An undriven track wheel on an outdoor robot turns on a hollow axle, through which a separate 30 mm shaft passes to a lifting arm. Measured outward from the robot's middle plane, the axle runs in two 50 x 80 x 16 mm bearings that start at 180 and 220 mm, with a spacer between their inner rings, and a 60 mm shaft seal at 238 to 246 mm; it carries wheel hubs of 50 mm bore from 251 to 325 mm with a 14 x 9 mm key at 253 to 303 mm, a KM10 lock nut outside them, a 30 x 37 x 20 mm needle bearing inside it at 311 mm with a 37 x 4 mm seal beyond, and a 38 mm guide bush, 12 mm long, in its inner end. The track pulls with up to 4.5 kN at 265 mm and the inner shaft with up to 1.9 kN at 321 mm; 200 axles a year.

The parts inside and outside settle the diameters; strength does not. With both loads in one direction, the moment at the outer bearing is 4500 x 0.037 + 1900 x 0.093 = 343 N·m. On a 50 mm section with a 34 mm bore that gives about 36 MPa.

I turn it from 42CrMo4 and grind the bearing seats, hub seats and seal land. A 60 mm collar from 236 to 251 mm does three jobs: it stops the bearings, carries the seal, and gives the lock nut something to clamp the hubs against. Its outer end tapers to 56 mm so that the seal's lip slides on.

No torque leaves by the inner end, so the axle stops at 172 mm with a circlip groove behind the bearings. The 5.5 mm deep keyway leaves 2.5 mm of wall over the bore and ends 8 mm before the needle bearing's wider seat.

The part in build123d (millimetres):

```python
"""Idler axle."""

from build123d import *

MAIN_Y = 265
FLIPPER_Y = 333
RING_WIDTH = 28
WEB = 6
MAIN_RIM = (MAIN_Y - 38, MAIN_Y + 38)
MAIN_HUB = (MAIN_Y - RING_WIDTH / 2, MAIN_RIM[1])
FLIPPER_WHEEL_HUB = (MAIN_RIM[1], FLIPPER_Y - RING_WIDTH / 2 + WEB)
AXLE_D, AXLE_BORE, AXLE_COLLAR_D, AXLE_END = 50, 34, 60, 337
AXLE_STARTS = {"Hollow axle": 120, "Idler axle": 172}
AXLE_BEARING = (50, 80, 16)
AXLE_BEARINGS = (180, 220)
AXLE_COLLAR, SEAL_LEAD = (AXLE_BEARINGS[1] + AXLE_BEARING[2], MAIN_HUB[0]), (56, 5)  # DIN 3760
CLIP_GROOVE, CLIP_GROOVE_D = 2.15, 47  # DIN 471
NUT_RELIEF = 3.15
NUT_RELIEF_D = 47.7
NEEDLE = (30, 37, 20)
NEEDLE_AT = 311
BUSH = (32, 38, 12)
SPROCKET_HUB_Y = 132
KEY, KEY_DEPTH, WHEEL_KEY, SPROCKET_KEY = (14, 9), 5.5, (253, 303), (138, 178)  # DIN 6885-1
SLIP = 0.02
PRESS = 0.03
KEYED_D, BEARING_SEAT_D, NEEDLE_SEAT, BUSH_SEAT = AXLE_D - SLIP, AXLE_D + 0.01, NEEDLE[1] - PRESS, BUSH[1] - PRESS


def corners(section):
    """The (r, z) corners of a turned section that is given as (diameter, z) or (diameter, z, chamfer)."""
    points, out = [Vector(row[0] / 2, row[1]) for row in section], []
    for k, (row, here) in enumerate(zip(section, points)):
        near = (points[k - 1], points[(k + 1) % len(points)])
        out += [here + (other - here).normalized() * row[2] for other in near] if len(row) > 2 else [here]
    return [(p.X, p.Y) for p in out]


def half_section(section):
    """The sketch to revolve about z."""
    with BuildSketch(Plane.XZ) as sketch:
        Polygon(*corners(section), align=None)
    return sketch.sketch


def groove(d, root, start, width):
    return [(d, start), (root, start), (root, start + width), (d, start + width)]


CLIP_AT = AXLE_BEARINGS[0] - CLIP_GROOVE - 0.05
RELIEFS = (SPROCKET_HUB_Y - 1, FLIPPER_WHEEL_HUB[1] + 1 - NUT_RELIEF)
AXLE_KEYS = {"Hollow axle": (SPROCKET_KEY, WHEEL_KEY), "Idler axle": (WHEEL_KEY,)}


def axle_section(name, stock=0):
    """Lock nuts clamp the hubs against the collar; the seats of hubs and bearings and the seal's land are ground"""
    start, keyed, seat, land = AXLE_STARTS[name], KEYED_D + 2 * stock, BEARING_SEAT_D + 2 * stock, AXLE_COLLAR_D + 2 * stock
    bore, bush_end = NEEDLE_SEAT - 2 * stock, start + BUSH[2] + 0.5
    if SPROCKET_KEY in AXLE_KEYS[name]:
        inboard = [(AXLE_D, start, 1.2), *groove(AXLE_D, NUT_RELIEF_D, RELIEFS[0], NUT_RELIEF)[:3], (keyed, RELIEFS[0] + NUT_RELIEF), (keyed, AXLE_BEARINGS[0]), (seat, AXLE_BEARINGS[0])]
    else:
        inboard = [(KEYED_D, start, 1.2), *groove(KEYED_D, CLIP_GROOVE_D, CLIP_AT, CLIP_GROOVE)[:3], (seat, CLIP_AT + CLIP_GROOVE)]
    return [(BUSH_SEAT, start, 0.5), *inboard, (seat, AXLE_COLLAR[0]), (land, AXLE_COLLAR[0], 0.5), (land, AXLE_COLLAR[1] - SEAL_LEAD[1]), (SEAL_LEAD[0], AXLE_COLLAR[1]),
            (keyed, AXLE_COLLAR[1]), (keyed, RELIEFS[1]), *groove(AXLE_D, NUT_RELIEF_D, RELIEFS[1], NUT_RELIEF)[1:], (AXLE_D, AXLE_END, 1.2),
            (bore, AXLE_END, 0.5), (bore, NEEDLE_AT), (AXLE_BORE, NEEDLE_AT), (AXLE_BORE, bush_end), (BUSH_SEAT, bush_end)]


name = "Idler axle"

with BuildPart() as axle:
    revolve(half_section(axle_section(name)), Axis.Z)
    with BuildSketch(Plane.YZ.offset(AXLE_D / 2 - KEY_DEPTH)):
        for start, end in AXLE_KEYS[name]:
            with Locations((0, (start + end) / 2)):
                SlotOverall(end - start, KEY[0], rotation=90)
    extrude(amount=2 * KEY_DEPTH, mode=Mode.SUBTRACT)

result = axle.part
```
